- Keeps the hinged upper jaw of a toy dinosaur on the left side of its head, and stops it shut and 30° open.
- Datum: the hinge axis, with distances outward from the toy's centre plane.
- Head, fixed: boss face at 42.7 mm; round seat 12.2 mm across with its floor at 41.4. Four slots in a cross, 3.1 mm wide, reach radius 8.1 at the same floor. On the axis is a pilot hole for a 2.3 mm thread-forming screw, 8 mm long, head 4.4 mm.
- Jaw hub, turning: bore 12.3 mm from 43 to 45.1, then a sunk seat 20.2 mm across, open to the hub's face at 47.4. Four notches to radius 8.3 let a 3 mm bar turn 30°.
- Foam friction ring between head and hub, 27 mm outside and 18 inside: squeezed from 2 mm to 1.35, it holds the jaw where it is left, and presses the hub outward.
- The hub must turn against the ring's friction, and not be clamped by the screw.
- Load: 1.35 N m against either stop.
- In sight, handled by children. 100,000 a year.

The cap must be fixed to the head, yet let the jaw turn. So its 12 mm spigot bottoms on the seat at 41.4, and its rim is drawn 0.05 mm clear of the hub's floor. The foam ring can push the hub out over that gap, and the rim then holds it. The screw clamps cap to head and never the hub.

Two crossed bars, 3 mm wide and 8 mm in radius, make four lugs. Their inner ends sit in the head's slots, and their outer parts meet the ends of the hub's notches. The stop load is 1,350 N mm / (4 × 7 mm) = 48 N a lug. The head's slots take it on about 1.9 × 1.3 mm: 19 MPa, which ABS carries if the four share.

The screw's head sinks to 43.4 and leaves 2 mm of plastic under it. The 19.8 mm rim has a 1.4 mm rounded edge and stands 0.6 mm proud of the hub.

It is injection moulded in ABS, parted under the rim. Spigot and lugs taper away from that line, so no slide is needed.

The model, in FreeCAD:

```python
"""Left hub cap. The hinge axis is z, with z = 0 on the toy's centre plane. The cap is drawn outward along +z and mirrored at the end, so outward is -z in the result."""

import math
import FreeCAD as App
import Part
from FreeCAD import Vector

HUB_FLOOR = 45.1
HUB_OUT = 47.4
CAP_D = 19.8
SPIGOT_D, SPIGOT_IN, CAP_SEAT, LUG_R, LUG_W = 12, 41.4, 43.4, 8, 3  # the cap's spigot and its four stop lugs
CLEAR_23 = 2.5


def polar(r, angle, z=0):
    return Vector(r * math.cos(math.radians(angle)), r * math.sin(math.radians(angle)), z)


def block(x0, x1, y0, y1, z0, z1, draft=0.6):
    """A box raised from z0 to z1, narrowing by its draft."""
    def outline(inset, z):
        a, b, c, d = x0 + inset, x1 - inset, y0 + inset, y1 - inset
        return Part.makePolygon([Vector(a, c, z), Vector(b, c, z), Vector(b, d, z), Vector(a, d, z), Vector(a, c, z)])
    return Part.makeLoft([outline(0, z0), outline(abs(z1 - z0) * math.tan(math.radians(draft)), z1)], True, True)


def peg(d, z0, z1, draft=0.6):
    """A round boss or hole of diameter d at z0, narrowing to z1."""
    base, way, height = Vector(0, 0, z0), Vector(0, 0, z1 - z0), abs(z1 - z0)
    if not draft:
        return Part.makeCylinder(d / 2, height, base, way)
    return Part.makeCone(d / 2, d / 2 - height * math.tan(math.radians(draft)), height, base, way)


def pad(d, z0, z1, edge):
    """A drafted disc with a round top edge."""
    body = peg(d, z0, z1, 1.5)
    rim = [e for e in body.Edges if e.CenterOfMass.z > z1 - 0.01]
    return body.makeFillet(edge, rim)


def stroke(a, b, width, height):
    """A straight line of that width, raised by height."""
    along = (b - a).normalize()
    across = Vector(-along.y, along.x, 0) * (width / 2)
    outline = Part.makePolygon([a - across, b - across, b + across, a + across, a - across])
    return Part.Face(outline).extrude(Vector(0, 0, height))


def loop(x, y, r, z, width, height):
    """A ring of that line width, raised by height."""
    at = Vector(x, y, z)
    return Part.makeCylinder(r + width / 2, height, at).cut(Part.makeCylinder(r - width / 2, height, at))


def lugs(z0, z1):
    """The two crossed bars that make a hub cap's four lugs."""
    bar = block(-LUG_R, LUG_R, -LUG_W / 2, LUG_W / 2, z0, z1)
    return [bar, bar.rotated(Vector(0, 0, 0), Vector(0, 0, 1), 90)]


def badge(r, top, line, dot):
    """A slanted line and a small ring, engraved in a round face."""
    z = top - 0.3
    return [stroke(polar(r, line[0], z), polar(r, line[1], z), 0.5, 1.3), loop(*dot, z, 0.5, 1.3)]


top = HUB_OUT + 0.6
cap = pad(CAP_D, HUB_FLOOR + 0.05, top, 1.4)
cap = cap.multiFuse([peg(SPIGOT_D + 0.05, HUB_FLOOR + 0.1, SPIGOT_IN), *lugs(HUB_FLOOR + 0.1, SPIGOT_IN)]).removeSplitter()
for tool in [peg(4.8, CAP_SEAT, 50, -1), peg(CLEAR_23, 40, 50, 0), *badge(CAP_D / 2, top, (197, -22), (6, 1.6, 1.7))]:
    cap = cap.cut(tool)

result = cap.removeSplitter().mirror(Vector(0, 0, 0), Vector(0, 0, 1))
Part.show(result)
```
